A one-sided cradle tilts the turntable of a desktop mill from -30 to +120 degrees; 40 a year are built. With the origin on the tilt axis at the tilt reducer's output face (ten M3 threads on a 25 mm circle, 28 N m), a bearing 100 mm outside and 10 wide begins 7 mm behind, and a fixed rim with home switch and stop groove 19.5 behind. The table's axis crosses 90 mm in front, and its output face is 26 mm below the tilt axis; its reducer has a 73 mm flange 12 mm under that face, a 56 mm pilot and eight holes on a 65 circle, with a motor below, and a bearing of 80 mm bore and 10 width tops out 1 mm under the face. The table carries 5 kg, 100 mm across, and a cutter may push 400 N square to the table at the rim; the tool slide passes 81 mm beside the tilt axis, and both axes need a home signal among chips.

Everything hangs from one side, so stiffness decides the shape: one piece milled from a block of 6061-T6, with a 25 mm upright, an 18 mm shelf and a 32 mm radius between them, cut with a ball mill. Beside the motor pocket, 64 mm from the load, 48 mm of shelf width remains: 400 x 64 / (48 x 18² / 6) = 10 MPa.

The upright's back takes the tilt bearing in a pressed seat and caps it. Over the reducer's nose the web is 6 mm thick, and ten M3 screws clamp it to the output. A notch in the radius gives the lower screw heads a flat seat.

The shelf is 117 mm wide. With its lower edges chamfered, its corners swing at 79 mm and clear the tool slide. A boss on it carries the table bearing, and an 11 mm deck holds the reducer. Pins in the back serve the tilt's home switch and end stop, and the switch's relief groove drains downwards. A threaded hole in the shelf takes the table's home switch.

The part in build123d (millimetres):

```python
"""Cradle. Its origin is where the tilt axis (A) meets the upright's front face, 6 mm in front of the tilt reducer's output face; y points back, z up."""

import math
from dataclasses import dataclass
from build123d import *

UP = (0, 0, 1)
DOWN = (0, 0, -1)
RIGHT = (1, 0, 0)
FRONT = (0, -1, 0)
BACK = (0, 1, 0)
LOW = (Align.CENTER, Align.CENTER, Align.MIN)
CUT = Mode.SUBTRACT
PAST = 20  # how far an open cut runs past the piece
LEAD_IN = 0.5  # chamfer of seats and spigots
PRESS = -0.02
PITCH = {2.5: 0.45, 3: 0.5, 4: 0.7, 5: 0.8, 8: 1.25, 10: 1.5}
CLEARANCE = {3: 3.4, 4: 4.5, 5: 5.5, 8: 9}
COUNTERBORE = {3: 6, 4: 8, 5: 9.5, 8: 14}
COUNTERSINK = {3: 6.72}  # ISO 10642


@dataclass
class Holes:
    """A pattern of like holes. kind: tap, clear (for a screw), ream or drill; at: their mouths; way: into the metal."""
    kind: str
    size: float
    way: tuple
    at: list
    depth: float
    sink: float = 0  # counterbore depth
    countersunk: bool = False
    through: bool = False
    fine: float = 0  # pitch, if not coarse
    fit: float = 0  # what the reamer is over size

    @property
    def pitch(self):
        return self.fine or PITCH[self.size]

    @property
    def drill(self):
        if self.kind == "tap":
            return round(self.size - self.pitch + 0.01, 1)
        return CLEARANCE[self.size] if self.kind == "clear" else self.size - 0.2 * (self.kind == "ream")

    @property
    def drill_depth(self):
        if self.through or self.kind in ("clear", "drill"):
            return self.depth
        return self.depth + (3 * self.pitch if self.kind == "tap" else 1)


def both(v):
    return (-v, v)


def polar(radius, angle):
    return radius * math.cos(math.radians(angle)), radius * math.sin(math.radians(angle))


def circle_of(diameter, count):
    return [polar(diameter / 2, (k + 0.5) * 360 / count) for k in range(count)]


RING_BORE, RING_D, RING_W = 80, 100, 10  # bearing 6816
RING_BOSS_D = RING_BORE + 0.02
RING_SEAT_D = RING_D - 0.02
SWITCH_D = 5
SWITCH_PITCH = 0.5
TARGET_D = 5
TARGET_L = 12
BUNDLES = LEAD_BUNDLE, KEEL_BUNDLE, CABLE_BUNDLE, FULL_BUNDLE = 3, 4, 5, 6  # bores of the cable clips, a little under the bundles they grip
CLIP_REACH = {bundle: bundle / 2 + 8 for bundle in BUNDLES}
A_RANGE = (-30, 120)
OUTPUT_HOLES = circle_of(25, 10)
NOSE_D, NOSE_Z = 56, -1
CASE_D, CASE_Z, CASE_HOLES = 73, (-17, -12), circle_of(65, 8)
CASE_POCKET_D, RING_SHOULDER_D = CASE_D + 1, 83
BOSS_DECK = NOSE_Z - CASE_Z[1]
CRADLE_R, CRADLE_T, CRADLE_WEB, CRADLE_BEVEL = 58.5, 25, 6, 5
TABLE_Y, TABLE_Z = -84, -26
SHELF_TOP, SHELF_BOTTOM, SHELF_CHAMFER, KEEL_CHAMFER = -38, -56, 1.5, 3
GUSSET_R, GUSSET_END, SHELF_CHAMFER_END = 32, -24, -30
HEAD_NOTCH_HALF, HEAD_NOTCH_Z, HEAD_NOTCH_R = 22, -18, 6.5
CRADLE_RECESS_D, CRADLE_RECESS_Y, CRADLE_WEB_D, TILT_RING_Y = 95, 10, NOSE_D + 2, 13  # the web is thin only over the reducer's nose
RIM_R = 54.25
STOP_ANGLE = -36
STOP_PIN_D = 4
HOME_ANGLE, HOME_RELIEF_W, HOME_RELIEF_DEPTH, DRAIN_HALF = 190, 5.6, 2, 14
HOME_ARC = (HOME_ANGLE + A_RANGE[0] - 3, HOME_ANGLE + A_RANGE[1] + 3)
B_SWITCH_R, B_SWITCH_ANGLE = 54, 60  # flush in the shelf, for a steel pin under the platter's rim
KEEL_CLIP_Y = -20
RIM_TAP_Y, RIM_TAP_ANGLES = 17, (72, 150)
CRADLE_OUTPUT_SCREWS = Holes("clear", 3, BACK, [(x, 0, z) for x, z in OUTPUT_HOLES], CRADLE_WEB)
CRADLE_CASE_SCREWS = Holes("clear", 3, DOWN, [(x, TABLE_Y + y, TABLE_Z + NOSE_Z) for x, y in CASE_HOLES], BOSS_DECK, sink=3.5)
CRADLE_TARGET = Holes("ream", TARGET_D, FRONT, [(x, CRADLE_T - HOME_RELIEF_DEPTH, z) for x, z in [polar(RIM_R, HOME_ANGLE + A_RANGE[0])]],
                      TARGET_L - HOME_RELIEF_DEPTH, fit=PRESS)  # home is the lower end of A
CRADLE_STOP_PIN = Holes("ream", STOP_PIN_D, FRONT, [(x, CRADLE_T, z) for x, z in [polar(RIM_R, STOP_ANGLE)]], 8, fit=PRESS)
CRADLE_SWITCH_TAP = Holes("tap", SWITCH_D, UP, [(x, TABLE_Y + y, SHELF_BOTTOM) for x, y in [polar(B_SWITCH_R, B_SWITCH_ANGLE)]],
                          SHELF_TOP - SHELF_BOTTOM, through=True, fine=SWITCH_PITCH)
CRADLE_CLIP_TAP = Holes("tap", 4, UP, [(-CLIP_REACH[KEEL_BUNDLE], KEEL_CLIP_Y, SHELF_BOTTOM)], 8)
CRADLE_RIM_TAPS = [Holes("tap", 3, (-x, 0, -z), [(CRADLE_R * x, RIM_TAP_Y, CRADLE_R * z)], 4) for x, z in (polar(1, a) for a in RIM_TAP_ANGLES)]  # for a chip guard


def slab(x, y, z, radius=0, about=Axis.Z):
    """A box between limits, with its edges along one axis rounded."""
    x, y, z = sorted(x), sorted(y), sorted(z)
    with BuildPart() as box:
        with Locations((x[0], y[0], z[0])):
            Box(x[1] - x[0], y[1] - y[0], z[1] - z[0], align=Align.MIN)
        if radius:
            fillet(box.edges().filter_by(about), radius)
    return box.part


def turned(*outline):
    """A body of revolution about z through (diameter, z) points."""
    with BuildPart() as body:
        with BuildSketch(Plane.XZ):
            Polygon(*[(d / 2, z) for d, z in outline], align=None)
        revolve(axis=Axis.Z)
    return body.part


def seat(diameter, depth):
    """A bore with its lead-in, from z = 0 down."""
    return turned((0, -depth), (diameter, -depth), (diameter, -LEAD_IN), (diameter + 2 * LEAD_IN, 0), (0, 0))


def facing(point, way):
    """The place at a point whose z axis points that way."""
    return Plane(origin=point, z_dir=way).location


def drill(*patterns):
    """Cuts hole patterns from the part being built."""
    for holes in patterns:
        wide = holes.drill if holes.kind == "clear" else holes.size + holes.fit
        outline = [(0, 0), (wide, 0)]
        if holes.sink:
            outline = [(0, 0), (COUNTERBORE[holes.size], 0), (COUNTERBORE[holes.size], holes.sink), (wide, holes.sink)]
        if holes.countersunk:
            outline = [(0, 0), (COUNTERSINK[holes.size], 0), (wide, (COUNTERSINK[holes.size] - wide) / 2)]
        outline.append((wide, holes.depth))
        if holes.drill_depth > holes.depth:
            outline += [(holes.drill, holes.depth), (holes.drill, holes.drill_depth)]
        hole = turned(*outline, (0, holes.drill_depth))
        with Locations(*[facing(mouth, holes.way) for mouth in holes.at]):
            add(hole, mode=CUT)


def ring_boss(diameter, length, shoulder):
    """The boss for a 6816 bearing, from its end at z = 0 down to its shoulder."""
    return turned((0, -length - shoulder), (RING_SHOULDER_D, -length - shoulder), (RING_SHOULDER_D, -length), (diameter, -length),
                  (diameter, -LEAD_IN), (diameter - 2 * LEAD_IN, 0), (0, 0))


def reducer_room(deck, depth):
    """Pilot bore and flange pocket for a reducer, from the boss's end at z = 0 down."""
    return turned((0, -depth), (CASE_POCKET_D, -depth), (CASE_POCKET_D, -deck), (NOSE_D + 2 * LEAD_IN, -deck),
                  (NOSE_D, LEAD_IN - deck), (NOSE_D, 0), (0, 0))


def rim_groove(y, arc, width, depth):
    """An arc groove about the A axis between two angles, from y back by its depth."""
    with BuildPart() as groove:
        with BuildSketch(Plane.XZ.offset(-y)):
            with BuildLine(mode=Mode.PRIVATE):
                path = CenterArc((0, 0), RIM_R, arc[0], arc[1] - arc[0])
            SlotArc(path, width)
        extrude(amount=depth, dir=BACK)
    return groove.part


def shelf_edge():
    """The chamfer round the shelf; it runs out ahead of the gusset."""
    with BuildPart() as vee:
        with BuildLine() as path:
            Line((-CRADLE_R, SHELF_CHAMFER_END), (-CRADLE_R, TABLE_Y))
            CenterArc((0, TABLE_Y), CRADLE_R, 180, 180)
            Line((CRADLE_R, TABLE_Y), (CRADLE_R, SHELF_CHAMFER_END))
        with BuildSketch(Plane.XZ.offset(-SHELF_CHAMFER_END)):
            with Locations((-CRADLE_R, SHELF_TOP)):
                RegularPolygon(SHELF_CHAMFER, 4)
        sweep(path=path.line)
        with Locations(*[(x, SHELF_CHAMFER_END, SHELF_TOP - SHELF_CHAMFER) for x in both(CRADLE_R)]):
            Cone(0, SHELF_CHAMFER, SHELF_CHAMFER, align=LOW)
    return vee.part


face_r, boss_end = CRADLE_R - CRADLE_BEVEL, TABLE_Z + NOSE_Z
with BuildPart() as cradle:
    with BuildSketch(Plane.XY.offset(SHELF_BOTTOM)):  # the shelf
        with BuildLine():
            Polyline((CRADLE_R, TABLE_Y), (CRADLE_R, CRADLE_T), (-CRADLE_R, CRADLE_T), (-CRADLE_R, TABLE_Y))
            CenterArc((0, TABLE_Y), CRADLE_R, 180, 180)
        make_face()
    extrude(amount=SHELF_TOP - SHELF_BOTTOM)
    chamfer(cradle.edges().group_by(Axis.Z)[0].sort_by(Axis.Y)[:-1], KEEL_CHAMFER)
    add(shelf_edge(), mode=CUT)
    with BuildSketch() as rim:  # the upright's round head
        Rectangle(CRADLE_R, CRADLE_T, align=Align.MIN)
        chamfer(rim.vertices().sort_by_distance((CRADLE_R, 0, 0))[0], CRADLE_BEVEL)
    revolve(axis=Axis((0, 0, 0), FRONT), revolution_arc=180)
    add(slab(both(CRADLE_R), (GUSSET_END, CRADLE_T), (SHELF_TOP, 0)))
    with Locations(facing((0, -GUSSET_R, 0), RIGHT)):  # the face and its bevel sweep down into the shelf
        add(turned((0, -CRADLE_R), (2 * (GUSSET_R + CRADLE_BEVEL), -CRADLE_R), (2 * GUSSET_R, -face_r),
                   (2 * GUSSET_R, face_r), (2 * (GUSSET_R + CRADLE_BEVEL), CRADLE_R), (0, CRADLE_R)), mode=CUT)
    add(slab(both(HEAD_NOTCH_HALF), (-PAST, 0), (HEAD_NOTCH_Z, 0), HEAD_NOTCH_R), mode=CUT)
    with Locations((0, TABLE_Y, boss_end)):
        add(ring_boss(RING_BOSS_D, RING_W, boss_end - RING_W - SHELF_TOP))
        add(reducer_room(BOSS_DECK, boss_end - SHELF_BOTTOM), mode=CUT)
    with Locations(facing((0, CRADLE_T, 0), BACK)):  # the back caps the tilt bearing
        add(seat(RING_SEAT_D, CRADLE_T - TILT_RING_Y), mode=CUT)
        Hole(CRADLE_RECESS_D / 2, CRADLE_T - CRADLE_RECESS_Y)
        Hole(CRADLE_WEB_D / 2, CRADLE_T - CRADLE_WEB)
    # relief along the home sensor's track, so that it sees only the pin; it drains through the keel
    add(rim_groove(CRADLE_T - HOME_RELIEF_DEPTH, HOME_ARC, HOME_RELIEF_W, HOME_RELIEF_DEPTH), mode=CUT)
    add(slab(both(DRAIN_HALF), (CRADLE_T - HOME_RELIEF_DEPTH, CRADLE_T), (SHELF_BOTTOM, -RIM_R)), mode=CUT)
    drill(CRADLE_OUTPUT_SCREWS, CRADLE_CASE_SCREWS, CRADLE_TARGET, CRADLE_STOP_PIN, CRADLE_SWITCH_TAP, CRADLE_CLIP_TAP, *CRADLE_RIM_TAPS)

result = cradle.part
```
